Please design the tyre for a pool robot's undriven wheels. The robot weighs only about 12 N under water, and the tyres must keep it tracking on tiles and liner without marking them.

The wheel, measured from its inner face outward:
- Rim 37 mm wide; radius 55.6 mm at the inner edge, 55.8 mm in the middle, 55.4 mm at the outer edge.
- A ridge round the rim at 17 mm, 0.8 mm high and 3 mm wide.
- The finished wheel must roll at a radius of 63 mm, with its highest point over the ridge.

Room: 45 mm from the inner face outward. The tyre is the robot's outermost point and meets pool walls and parcel knocks first. On land one wheel may carry 160 N. Chlorinated water, 10 to 35 °C. Four per robot, 80,000 a year. It must go on by hand and stay on without glue.

Grip without marks and a fit without glue both call for a soft, stretchy material: TPE, injection moulded.

The bore is 0.5 to 0.9 mm smaller in radius than the rim, so the tyre goes on stretched by 1 to 2%. A groove in the bore, 0.8 mm deep and 3 mm wide at 17 mm, takes the rim's ridge, which stops the tyre creeping sideways. Soft TPE strips off the core over so low a bead.

As moulded, the crown has a radius of 62.2 mm at 17 mm from the inner face. An 8 mm band there stays unbroken, so the wheel rolls evenly. On either side of it lie 14 shallow pockets, staggered by half a pitch, which leave lugs for loose or uneven floor.

The groove and the smaller crown bring the tyre to size on the rim. The ridge stands right under the crown, and a stretch of 1 to 2% is too weak to press it far into a plain bore. Such a bore would ride on the ridge, stretched from 54.9 to as much as 56.6 mm, and as TPE keeps its volume, a crown moulded at 63 mm could grow to √(63² + 56.6² − 54.9²) = 64.5 mm, 1.5 mm over the radius asked for. With the groove, the bore lies on the rim at 55.8 mm, but a 63 mm crown would still grow to √(63² + 55.8² − 54.9²) = 63.8 mm. The tread, the lugs and the pockets' floors are therefore moulded 0.8 mm smaller in radius, which gives √(62.2² + 55.8² − 54.9²) = 63.0 mm at the crown on the wheel.

At the outer edge the lugs stand 3 mm past the tyre's body, to 40.5 mm. Soft material thus meets a wall before the wheel's face does. The mould parts round the crown, and every pocket opens toward its own side, so no slides are needed.

CAD program (build123d, mm):

```python
"""Tyre."""

import functools
from build123d import *

WHEEL_R = 63
CROWN_R = WHEEL_R - 0.8  # as moulded; stretched onto the rim, the crown grows to WHEEL_R
RIM_R = 55.8
TYRE_W = 37.5
LUGS = 14
CROWN_Z = 17
TYRE_STRETCH = 0.7
RIDGE_H = 0.8  # the rim's ridge, which lies in the bore's groove
RIDGE_W = 3


def rounded(points):
    """A polygon from (u, v) corners; a third number rounds the corner."""
    with BuildSketch() as outline:
        area = sum(a[0] * b[1] - a[1] * b[0] for a, b in zip(points, [*points[1:], points[0]]))
        Polygon(*[p[:2] for p in (points if area > 0 else points[::-1])], align=None)
        for p in points:
            if len(p) > 2:
                fillet(outline.vertices().sort_by_distance((*p[:2], 0))[0], p[2])
    return outline.sketch


def prism(points, plane, start, end):
    return Solid.extrude((plane.offset(start) * rounded(points)).face(), plane.z_dir * (end - start))


@functools.cache
def make_tyre():
    seat, half = RIM_R - 0.4 * CROWN_Z / TYRE_W - TYRE_STRETCH, RIDGE_W / 2
    groove = [(seat, CROWN_Z + half), (seat + RIDGE_H, CROWN_Z + half), (seat + RIDGE_H, CROWN_Z - half), (seat, CROWN_Z - half)]
    bore = [(RIM_R - 0.4 - TYRE_STRETCH, TYRE_W), *groove, (RIM_R - TYRE_STRETCH, 0)]
    with BuildPart() as carcass:
        with BuildSketch(Plane.XZ):
            with BuildLine():
                Polyline((57.8, TYRE_W), *bore, (59.8, 0))
                ThreePointArc((59.8, 0), (CROWN_R - 0.8, CROWN_Z), (57.8, TYRE_W))
            make_face()
        revolve(axis=Axis.Z)
    outer = prism([(-9.6, TYRE_W + 4), (-5.2, CROWN_Z + 4.5, 5), (5.2, CROWN_Z + 4.5, 5), (9.6, TYRE_W + 4)], Plane.YZ, 50, 70)
    inner = prism([(-9, -1), (-4.6, CROWN_Z - 3.5, 4.5), (4.6, CROWN_Z - 3.5, 4.5), (9, -1)], Plane.YZ, 50, 70)
    with BuildPart() as tyre:
        with BuildSketch(Plane.XZ):
            with BuildLine():
                Polyline((59.2, TYRE_W + 3), (56.2, TYRE_W + 3), (55.6, TYRE_W - 1), (57.2, 0), (60.6, 0))
                ThreePointArc((60.6, 0), (CROWN_R, CROWN_Z), (59.2, TYRE_W + 3))
            make_face()
        revolve(axis=Axis.Z)
        with PolarLocations(0, LUGS, start_angle=180 / LUGS):
            add(outer, mode=Mode.SUBTRACT)
        with PolarLocations(0, LUGS):
            add(inner, mode=Mode.SUBTRACT)
        add(carcass.part)
    return tyre.part


result = make_tyre()
```
